This lid closes the front hatch of an outdoor robot and carries its arm. Datum: deck top, middle of the hull; x forward, z up, mm.

- Rim: 10 high, outer faces at y ±109.5 and x 234. M4 threads at z 5: x 2 on both sides, y ±70 in front.
- Foam under the lid, 6 thick, is squeezed to 4 on the rim; the squeeze must be adjustable.
- A second lid ends at x -13. Under the seam a bridge, 24 wide, centred at x -12 and level with the rim, takes the foam of both lids.
- Turntable axis at x 204, y 0. Four M4 posts stand 53 from it, at 75, 133, 227 and 285 degrees.
- A servo case, 40.4 x 20, hangs through, centred 10.1 behind that axis. Its M3 screws lie ±24.75 and ±5 from the case's centre.
- Aerial stud M6 at (13, -78).
- Cable socket M28 at (150, 76), 26.6 across flats that face sideways.

The arm can tip the posts with 16.2 N m. We need 100 a year.

The lid has to be a stiff base for the arm and a rain cover at once. I use 2 mm S355, laser-cut, with skirts bent down on three sides; the fourth edge stops 2 mm short of the other lid. The posts are about 50 mm apart along x, so 16.2 N m puts some 160 N on each with the arm straight ahead, and up to 190 N on a front post with the arm turned some 30 degrees.

The underside lies at z 14, which squeezes the foam to 4 mm. The skirts are 15.5 mm deep: they cover the rim and stop 0.5 mm above the deck. Side play on the rim is 0.5 mm each way. Skirt holes are 5 mm for M4, so the lid can be pressed down before the screws are tightened. The front corners stay open for 5 mm each way and need no weld; the foam seals inside them.

The servo window is 41 x 20.6 mm and is sealed with silicone. The socket's hole has flats 27 mm apart, which stop it turning. Tumbling breaks the edges before powder coating.

CAD program (build123d, mm):

```python
"""Front lid. Here z = 0 lies 220 below the deck top; x and y are the brief's."""

import math
from build123d import *

DECK_Z = 220
LID_X, LID_Y, LID_T, LID_H, LID_SEAM, LID_GAP = 236, 112, 2, 16, -12, 1
LID_TOP, LID_SKIRT = DECK_Z + LID_H, 15.5
LID_SCREW_X, LID_SCREW_Z, LID_FRONT_SCREW_Y = 14, DECK_Z + 5, 70  # side screws: each way from the seam
LID_HOLE = 5  # wide for M4, so that the gasket's squeeze can be set
LOOM_AT = (150, 76)
BULKHEAD_D = 28
BULKHEAD_FLATS = 26.6
BULKHEAD_PLAY = 0.4
AERIAL_HOLE = 6.5
LID_AERIAL = (13, -78)
SHEET, BEND_R = 2, 2  # default sheet thickness, and inside bend radius
J1_X = 204
POST_R = 53
POST_ANGLES = (75, 133, 227, 285)
SERVO_L = 40.4
SERVO_W = 20
SERVO_NOSE = 10.1
SERVO_HOLES = (49.5, 10)
SERVO_MID = SERVO_NOSE - SERVO_L / 2
EAR_HOLES = [(SERVO_MID + a * SERVO_HOLES[0] / 2, b * SERVO_HOLES[1] / 2) for a in (-1, 1) for b in (-1, 1)]
CLEAR = {3: 3.4, 4: 4.5, 5: 5.5, 6: 6.6, 8: 9}


def polar(radius, angle):
    return radius * math.cos(math.radians(angle)), radius * math.sin(math.radians(angle))


def plus(a, b):
    return a[0] + b[0], a[1] + b[1]


def rounded(corners):
    """A face through corners (x, y, radius)."""
    with BuildSketch(mode=Mode.PRIVATE) as face:
        Polygon(*[c[:2] for c in corners], align=None)
        for x, y, radius in corners:
            if radius:
                fillet(face.vertices().sort_by_distance((x, y, 0))[0], radius)
    return face.sketch.face() if face.sketch.face().normal_at().Z > 0 else -face.sketch.face()


def strip(points, thick=SHEET, radius=BEND_R):
    """The section of a bent strip: one face runs through the points, and the metal lies to its left."""
    line = [Vector(*p) for p in points]
    left = [(b - a).normalized().rotate(Axis.Z, 90) for a, b in zip(line, line[1:])]
    pairs = list(zip(left[:1] + left, left + left[-1:]))
    other = [p + (m + n) * (thick / (1 + m.dot(n))) for p, (m, n) in zip(line, pairs)]
    turn = [round(m.cross(n).Z, 6) for m, n in pairs]
    near = [(p.X, p.Y, t and radius + thick * (t > 0)) for p, t in zip(line, turn)]
    far = [(p.X, p.Y, t and radius + thick * (t < 0)) for p, t in zip(other, turn)]
    return rounded(near + far[::-1])


def through(plane, points, diameter, length=600):
    """Holes square to the plane, length / 2 each way from it."""
    with Locations(plane), Locations(*points):
        Cylinder(diameter / 2, length, mode=Mode.SUBTRACT)


def servo_window():
    """The window for a standard servo."""
    with BuildSketch(mode=Mode.PRIVATE) as window:
        with Locations((SERVO_MID, 0)):
            RectangleRounded(SERVO_L + 0.6, SERVO_W + 0.6, 0.5)
    return window.sketch


POSTS = [polar(POST_R, angle) for angle in POST_ANGLES]


def both_ends(points):
    """The points, and after them their mirror images about x = 0."""
    return points + [(-x, *rest) for x, *rest in points[::-1]]


def lid(seam, way):
    """A lid from the seam to its end, which lies that way along x, with skirts on three sides."""
    low, bend = LID_TOP - LID_SKIRT, LID_T + BEND_R
    with BuildPart() as pan:
        with BuildSketch(Plane.YZ.offset(seam)):
            add(strip(both_ends([(LID_Y, low), (LID_Y, LID_TOP)]), LID_T))
        extrude(amount=way * (LID_X - bend - 1) - seam)
        with BuildSketch(Plane.XZ):
            add(strip([(way * LID_X, low), (way * LID_X, LID_TOP), (way * (LID_X - 2 * bend), LID_TOP)][::way], LID_T))
        extrude(amount=LID_Y - bend - 1, both=True)
    return pan.part


with BuildPart() as cover:
    add(lid(LID_SEAM + LID_GAP, 1))
    through(Plane.XZ, [(LID_SEAM + LID_SCREW_X, LID_SCREW_Z)], LID_HOLE)
    through(Plane.YZ.offset(LID_X), [(s * LID_FRONT_SCREW_Y, LID_SCREW_Z) for s in (-1, 1)], LID_HOLE, 10)
    through(Plane.XY, [plus((J1_X, 0), p) for p in POSTS], CLEAR[4])
    through(Plane.XY, [plus((J1_X, 0), p) for p in EAR_HOLES], CLEAR[3])
    through(Plane.XY, [LID_AERIAL], AERIAL_HOLE)
    with BuildSketch(Plane.XY.offset(LID_TOP)):
        with Locations(LOOM_AT):
            Circle((BULKHEAD_D + BULKHEAD_PLAY) / 2)
            Rectangle(2 * BULKHEAD_D, BULKHEAD_FLATS + BULKHEAD_PLAY, mode=Mode.INTERSECT)
    extrude(amount=-LID_T, mode=Mode.SUBTRACT)
    with BuildSketch(Plane.XY.offset(LID_TOP)):  # the base servo hangs through here, sealed round with silicone
        with Locations((J1_X, 0)):
            add(servo_window())
    extrude(amount=-LID_T, mode=Mode.SUBTRACT)

result = cover.part
```
